This part carries the spindle of a benchtop rotary axis and stands on a router table. Distances run from its front face and from the spindle axis.

- Two 30 x 55 x 13 bearings: the front one at 0 to 13 mm locates the spindle; the rear one at 71 to 84 mm must slide.
- A wave washer, 54.5 x 47 mm and 2 mm high as fitted, pushes the rear outer ring backward with 190 N.
- A motor plate seats at 82 mm, with four M6 screws on a 50 mm square about the axis.
- The table lies 65 mm below the axis. It has M8 holes in rows 88 mm apart, at 15, 41 and 67 mm.
- A motor beside the block starts 54.5 mm from the axis. The table bolts are reached from above, between the two.
- Up to 600 N on each bearing.
- Dry chips; one person lifts the unit, so mass counts.
- 1,000 a year.

The section is the same over the whole length, so I extrude it in 6061, saw it to 84 mm, mill both ends to leave 82 mm, and otherwise machine only what mates. At 1,000 a year a die is justified, and aluminium keeps the mass down.

The front seat is 54.98 mm, a press fit; the rear one is 55.01 mm, so its bearing slides. Between them the bore narrows to 49 mm. That leaves 3 mm shoulders: one stops the front bearing, the other, at 69 mm, backs the wave washer. Both seats are finished in one set-up, to share one axis.

The body is 70 mm wide, with 7.5 mm beside the seats. The foot is 106 mm wide and 20 mm thick, with open 9 mm slots for the table bolts. A 13 mm bolt head clears the body by 2.5 mm. The M6 threads are 14 mm deep. The block is anodised, with seats and threads masked.

CAD program (build123d, mm):

```python
"""Bearing block. Z runs back along the spindle axis from the front face at z = 0; X points to the motor and Y down to the table."""

import functools
import math
from build123d import *

CENTRE_H = 65
EDGE = 0.5  # usual chamfer and lead-in
BLOCK_L, BLOCK_W, BLOCK_EDGE_R = 82, 70, 1
FOOT_W, FOOT_T, FOOT_ROOT_R = 106, 20, 1.5
FOOT_SLOT_W, FOOT_SLOT_PITCH, FOOT_SLOT_Y = 9, 26, 44  # for M8 table bolts
BLOCK_CORE_D = 49
BEARING_OD = 55
BEARING_W = 13
SEAT_D, REAR_SEAT_D = BEARING_OD - 0.02, BEARING_OD + 0.01  # the front ring is pressed in (M7) and locates the spindle; the rear one slides (G7)
BEARING_PROUD = 2
REAR_BEARING_X = BLOCK_L + BEARING_PROUD - BEARING_W
PRELOAD_H = 2
REAR_SHOULDER_X = REAR_BEARING_X - PRELOAD_H
PLATE_SCREW_PITCH = 50
PLATE_TAP = (6, 1, 14, 17)


def tan(degrees):
    return math.tan(math.radians(degrees))


PLATE_SCREWS = [(u * PLATE_SCREW_PITCH / 2, v * PLATE_SCREW_PITCH / 2) for u, v in ((1, 1), (-1, 1), (-1, -1), (1, -1))]
FOOT_SLOTS = [BLOCK_L / 2 + k * FOOT_SLOT_PITCH for k in (-1, 0, 1)]
BELOW = (Align.CENTER, Align.CENTER, Align.MAX)


def half_section(*points):
    """The section of a turned shape, as (radius, z)."""
    with BuildSketch(Plane.XZ) as section:
        Polygon(*points, align=None)
    return section.sketch


@functools.cache
def drilled(d, depth):
    """A blind hole down from z = 0, with the drill's point."""
    with BuildPart() as hole:
        revolve(half_section((0, 0), (d / 2, 0), (d / 2, -depth), (0, -depth - d / 2 / tan(70))), Axis.Z)
    return hole.part


@functools.cache
def tapped(d, pitch, depth, drill_depth):
    """A blind tapped hole down from z = 0."""
    with BuildPart() as hole:
        add(drilled(tap_drill(d, pitch), drill_depth))
        Cylinder(d / 2, depth, align=BELOW)
    return hole.part


def tap_drill(d, pitch):
    return math.ceil(round((d - pitch) * 10, 3)) / 10


def block_section(stock=0):
    """The section, finished when stock is 0; a larger value leaves that much under the foot, to be milled off."""
    side, foot = BLOCK_W / 2, FOOT_W / 2
    ledge = CENTRE_H - FOOT_T
    half = [(side, -side, BLOCK_EDGE_R), (side, ledge, FOOT_ROOT_R), (foot, ledge, BLOCK_EDGE_R), (foot, CENTRE_H + stock, stock)]
    corners = half + [(-x, y, r) for x, y, r in reversed(half)]
    with BuildSketch() as section:
        Polygon(*[c[:2] for c in corners], align=None)
        for x, y, r in corners:
            if r:
                fillet(section.vertices().sort_by_distance((x, y, 0))[0], r)
    return section.sketch


seat, rear = SEAT_D / 2, REAR_SEAT_D / 2
with BuildPart() as block:
    extrude(block_section(), BLOCK_L, dir=(0, 0, 1))
    revolve(half_section((0, 0), (seat + EDGE, 0), (seat, EDGE), (seat, BEARING_W), (BLOCK_CORE_D / 2, BEARING_W), (BLOCK_CORE_D / 2, REAR_SHOULDER_X),
                         (rear, REAR_SHOULDER_X), (rear, BLOCK_L - EDGE), (rear + EDGE, BLOCK_L), (0, BLOCK_L)), Axis.Z, mode=Mode.SUBTRACT)
    with BuildSketch(Plane.XZ.offset(-CENTRE_H)):
        with Locations(*[(side * FOOT_W / 2, z) for side in (-1, 1) for z in FOOT_SLOTS]):
            SlotCenterToCenter(FOOT_W - 2 * FOOT_SLOT_Y, FOOT_SLOT_W)
    extrude(amount=FOOT_T, mode=Mode.SUBTRACT)
    with Locations(*[(x, y, BLOCK_L) for x, y in PLATE_SCREWS]):
        add(tapped(*PLATE_TAP), mode=Mode.SUBTRACT)

result = block.part
```
